A robot figure stands on two hollow sheet-metal feet. The inner side of each foot is open, so that the foot can be drawn off outward past the steel column that stands in it. This part closes that side.

- Datum: the deck, and the middle of the foot.
- The foot is 860 mm wide. Lips 65 mm wide run up both edges, with holes for 8 mm thread-forming screws at ±395 mm, 100 and 260 mm above the deck.
- Two blocks tapped M8 sit at ±60 mm, 74 mm up. They stand on the column's foot, whose height is set with a pack of shims, 4 mm as drawn.
- Another cover begins 475 mm above the deck, and reaches 200 mm further inward than the foot. Its floor is open over the middle 330 mm, from its inner side to the column.
- It keeps out rain and hands, and carries no load.
- One person must be able to take it off.
- 24 a year.

Access decides the form. If the closing side were folded in one with the foot, the column would trap the foot. A separate panel comes off with six screws, and the foot can then be drawn away.

It is 860 × 470 mm: the full width of the foot, and 5 mm short of the cover above, so it can be drawn a little inward and slid out toward the robot's back without catching.

DC01 sheet of 2 mm weighs about 7.5 kg at this size, tongue included, easy for one person. The lips hold both sides and the two blocks hold the lower middle, so the sheet needs no folds to stiffen it.

A flat sheet alone does not keep hands out: the cover above is open underneath, 330 mm wide and 200 mm deep, and a hand gets in there over the sheet's top edge. So the top edge has a tongue 370 mm wide, folded 200 mm inward, away from the column. It lies 5 mm under the cover and laps the opening by 20 mm on each side; it adds 1.2 kg.

The four holes at the lips are 9 mm, which leaves the screws some room to line up. That room is 0.5 mm each way, too little at the two blocks, which rise and fall with the shims under the column. The holes there are upright slots of 9 × 17 mm, which allow 4.5 mm up or down, enough even with the whole pack taken out. The panel is cut in one pass on the laser, with 4 mm corners, and with a nick of 2 × 5 mm at each end of the bend, so that the tongue folds flush with the top edge. The tongue is folded before painting.

CAD program (FreeCAD, mm):

```python
"""Foot panel, drawn lying flat: x runs across the foot, and y is up. The origin is the panel's middle, 235 mm above the deck.
The tongue points toward -z, away from the column.

The heights below are from the ground, where the deck is at 460."""

import math

import FreeCAD as App
import Part
from FreeCAD import Vector

CLEARANCE = {5: 5.5, 6: 6.6, 8: 9, 10: 11, 12: 13.5, 16: 17.5, 20: 22, 24: 26}  # ISO 273, medium
LUG = (30, 30, 10)
THIN, THIN_R = 2, 2.5  # the sheet, and its inner bend radius
SHIM_T = 4  # the pack of shims under the column's foot, as drawn
DECK_Z = 460
DECK_T = 5
FRAME_TOP = DECK_Z - DECK_T
PAD = (600, 500, 30)
FOOT_TOP = 930
FOOT_SCREWS = [(y, z) for y in (-395, 395) for z in (560, 720)]
FOOT_LUG_Y = (-60, 60)
ARM_HALF = 430


def flat(size, corner=4):
    """A rectangular plate with rounded corners."""
    plate = Part.makeBox(*size, Vector(-size[0] / 2, -size[1] / 2, 0))
    upright = [e for e in plate.Edges if abs(e.Vertexes[0].Z - e.Vertexes[1].Z) > size[2] / 2]
    return plate.makeFillet(corner, upright)


def upright_slot(x, y, length, width, depth):
    """A slot's solid, long in y and centred on (x, y), from z = 0 up."""
    r = width / 2
    h = length / 2 - r
    a, b = Vector(x + r, y - h, 0), Vector(x + r, y + h, 0)
    c, d = Vector(x - r, y + h, 0), Vector(x - r, y - h, 0)
    outline = Part.Wire([
        Part.LineSegment(a, b).toShape(),
        Part.Arc(b, Vector(x, y + h + r, 0), c).toShape(),
        Part.LineSegment(c, d).toShape(),
        Part.Arc(d, Vector(x, y - h - r, 0), a).toShape(),
    ])
    return Part.Face(outline).extrude(Vector(0, 0, depth))


FOOT_Z = FRAME_TOP + PAD[2] + SHIM_T
COLUMN_Z = FOOT_Z + PAD[2]
FOOT_LUGS = [(y, COLUMN_Z + LUG[1] / 2) for y in FOOT_LUG_Y]
LUG_SLOT = (CLEARANCE[8] + 2 * SHIM_T, CLEARANCE[8])  # upright: the blocks may rise or fall by the whole pack of shims
TONGUE, TONGUE_NICK = (370, 200), (2, 5)  # width and reach; the nick at each end of its bend


def make_tongue(top):
    """The bent strip, from the panel's middle over the bend to the tongue's free end."""
    w, reach = TONGUE
    x = -w / 2
    bend_y, bend_z = top - THIN - THIN_R, -THIN_R

    def on_bend(r):
        s = r * math.sqrt(0.5)
        return Vector(x, bend_y + s, bend_z + s)

    p = [
        Vector(x, 0, 0),
        Vector(x, 0, THIN),
        Vector(x, bend_y, THIN),
        Vector(x, top, bend_z),
        Vector(x, top, -reach),
        Vector(x, top - THIN, -reach),
        Vector(x, top - THIN, bend_z),
        Vector(x, bend_y, 0),
    ]
    profile = Part.Wire([
        Part.LineSegment(p[0], p[1]).toShape(),
        Part.LineSegment(p[1], p[2]).toShape(),
        Part.Arc(p[2], on_bend(THIN_R + THIN), p[3]).toShape(),
        Part.LineSegment(p[3], p[4]).toShape(),
        Part.LineSegment(p[4], p[5]).toShape(),
        Part.LineSegment(p[5], p[6]).toShape(),
        Part.Arc(p[6], on_bend(THIN_R), p[7]).toShape(),
        Part.LineSegment(p[7], p[0]).toShape(),
    ])
    tongue = Part.Face(profile).extrude(Vector(w, 0, 0))
    corners = [e for e in tongue.Edges
               if abs(e.CenterOfMass.z + reach) < 0.01 and abs(e.Length - THIN) < 0.01]
    return tongue.makeFillet(4, corners)  # the tongue's free corners


def make_foot_panel():
    """Its tongue closes the open floor of the cover above."""
    middle, top = (DECK_Z + FOOT_TOP) / 2, (FOOT_TOP - DECK_Z) / 2
    w, (nick_w, nick_h) = TONGUE[0], TONGUE_NICK
    panel = flat((2 * ARM_HALF, FOOT_TOP - DECK_Z, THIN))
    cuts = [Part.makeCylinder(CLEARANCE[8] / 2, 3 * THIN, Vector(y, z - middle, -THIN)) for y, z in FOOT_SCREWS]
    for y, z in FOOT_LUGS:
        slot = upright_slot(y, z - middle, *LUG_SLOT, 3 * THIN)
        cuts.append(slot.translated(Vector(0, 0, -THIN)))
    # room for the bend and its nicks
    cuts.append(Part.makeBox(w + 2 * nick_w, 2 * nick_h, 3 * THIN, Vector(-w / 2 - nick_w, top - nick_h, -THIN)))
    panel = panel.cut(cuts)
    return panel.fuse(make_tongue(top)).removeSplitter()


result = make_foot_panel()
Part.show(result)
```
